Under this cover a fixed cable meets the one that travels with a picker's carriage, and the carriage's air tube runs through in a loop.

Datum: the cover's lower edge on the swivel axis; x forward, y across, z up.
- A tray inside has side flanges at y = ±78, reaching up to z = 23, with M4 nuts at x = −47 and 35, z = 16. Its rear plate, 140 mm wide and reaching up to z = 80, with upper corners of 18 mm radius, stands at x = −62 and closes most of the back.
- Loops of cable rise to z = 66 and must not be pinched.
- From x = 1 to 67 a casting rises to z = 3.
- In front, the travelling lines need z = 8 between y = −66 and 44.
- A hex key must reach in on the −y side, from x = 86 to 100, up to z = 18.
- The carriage comes back to x = 126.
- The cover swings through 90° with the frame, in oil mist.
- 600 a year, in full view.

Since the tray closes the rear but for a gap of 5 to 9 mm round its plate, the cover can be an open-backed hood, which leaves the mould simple. It is injection moulded in ABS with 2.5 mm walls and 1.2° of draft.

It is 163 mm wide. A width of 162 mm would put 0.33 mm between wall and tray flange at z = 8, where the wall begins beside it, but the draft would leave only 0.02 mm at the flange's top. That is too tight for a moulding over bent sheet; the extra millimetre leaves 0.5 mm there. The cover runs from x = −64 at the lower edge, and −68 at the crown, to 114, 12 mm short of the carriage. The crown is 88 mm high, about 20 mm above the cable loops.

The lower edge follows what lies under it. It rises to z = 8 over the casting, has a 9 mm notch in front for the moving lines, and one 20 mm high on the −y side for the key. All these openings run out to the rim with edges that lean 3° or more, so the mould parts along them without slides. The four 4.5 mm screw holes in the sides are drilled after moulding.

The front notch has 6 mm corner radii. If its top edge only spanned the lines' own y = −66 to 44, these would leave z = 8 free only from y = −64.3 to 43.1, up to 1.7 mm short of what the lines need. So the notch is 2 mm wider at each end, which frees z = 8 from y = −66.3 to 45.1.

The model, in CadQuery:

```python
"""Head cover."""

import math
import cadquery as cq

SIDES = (-1, 1)
PLATEN_Z = 12
SWING_Z = PLATEN_Z + 450
COVER_WALL = 2.5
DRAFT = 1.2
WINDOW_LEAN = 3  # the edges of the covers' openings lean, so that the mould can shut along them
WINDOW_REACH = 60  # each opening runs on so far past its wall, as the mould's core does
HEAD_COVER_Z, HEAD_COVER_H, HEAD_COVER_Y, HEAD_COVER_BACK, HEAD_COVER_FRONT = SWING_Z + 64, 88, 81.5, -64, 114  # the half width leaves 0.5 beside the top of the tray's flanges
HEAD_COVER_SCREWS = [(x, s) for s in SIDES for x in (-47, 35)]
HEAD_COVER_SCREW_Z = HEAD_COVER_Z + 16
CLEAR = {3: 3.4, 4: 4.5, 5: 5.5, 6: 6.6, 8: 9, 10: 11}


def pillow(outline, corner, straight, crown, insets, fullness, wall=0):
    """A cover's body: drafted walls on the outline (x0, x1, y0, y1), then a crown that draws each side in by its inset.
    Fullness 2 rounds a side like an ellipse, 4 keeps it upright for longer. With wall: the room inside."""
    slope = math.tan(math.radians(DRAFT))

    def section(height, drawn, radius):
        x0, x1, y0, y1 = (v + s * (wall + slope * height + d) for v, s, d in zip(outline, (1, -1, 1, -1), drawn))
        rim = cq.Workplane("XY", origin=((x0 + x1) / 2, (y0 + y1) / 2, height)).rect(x1 - x0, y1 - y0).val()
        return rim.fillet2D(radius - wall - slope * height, rim.Vertices())

    sections = []
    for k in range(11):
        rise = math.sin(math.radians(8.4 * k)) ** 0.9
        drawn = [(inset - wall) * (1 - (1 - rise**n) ** (1 / n)) for inset, n in zip(insets, fullness)]
        sections.append(section(straight + (crown - wall) * rise, drawn, corner[0] + (corner[1] - corner[0]) * (k / 10) ** 2))
    walls = cq.Solid.makeLoft([section(-1 if wall else 0, [0] * 4, corner[0]), sections[0]], True)
    return cq.Workplane(obj=walls).union(cq.Workplane(obj=cq.Solid.makeLoft(sections)))


def flare(length):
    """How far an opening's edge steps aside on its way to the rim."""
    return length * math.tan(math.radians(WINDOW_LEAN))


def head_cover_body(wall=0):
    return pillow((HEAD_COVER_BACK - 90, HEAD_COVER_FRONT, -HEAD_COVER_Y, HEAD_COVER_Y), (24, 30), 24, HEAD_COVER_H - 24, (20, 92, 48, 48), (3, 2.1, 4.2, 4.2), wall)


def head_cover_openings():
    """The open rear, the rim raised over the casting and behind it, and the notches for the travelling lines and the hex key."""
    rear = (
        cq.Workplane("XZ")
        .polyline([(-200, -2), (78, -2), (68, 4), (43, 8), (HEAD_COVER_BACK, 8), (HEAD_COVER_BACK - flare(92), 100), (-200, 100)])
        .close()
        .extrude(HEAD_COVER_Y + WINDOW_REACH, both=True)
    )
    notch = (
        cq.Workplane("YZ")
        .workplane(offset=HEAD_COVER_FRONT - 20)
        .polyline([(-70, -2), (50, -2), (46, 9), (-68, 9)])  # so wide that the rounded corners clear the lines
        .close()
        .extrude(20 + WINDOW_REACH)
        .edges("|X and >Z")
        .fillet(6)
    )
    key = (
        cq.Workplane("XZ")
        .workplane(offset=HEAD_COVER_Y - 9)
        .polyline([(85 - flare(22), -2), (101 + flare(22), -2), (101, 20), (85, 20)])
        .close()
        .extrude(9 + WINDOW_REACH)
        .edges("|Y and >Z")
        .fillet(5)
    )
    return rear.union(notch).union(key)


result = head_cover_body().cut(head_cover_body(COVER_WALL)).cut(head_cover_openings())
for x, side in HEAD_COVER_SCREWS:
    screw_hole = (
        cq.Workplane("XZ", origin=(x, side * HEAD_COVER_Y, HEAD_COVER_SCREW_Z - HEAD_COVER_Z))
        .circle(CLEAR[4] / 2)
        .extrude(side * 4)
    )
    result = result.cut(screw_hole)
```
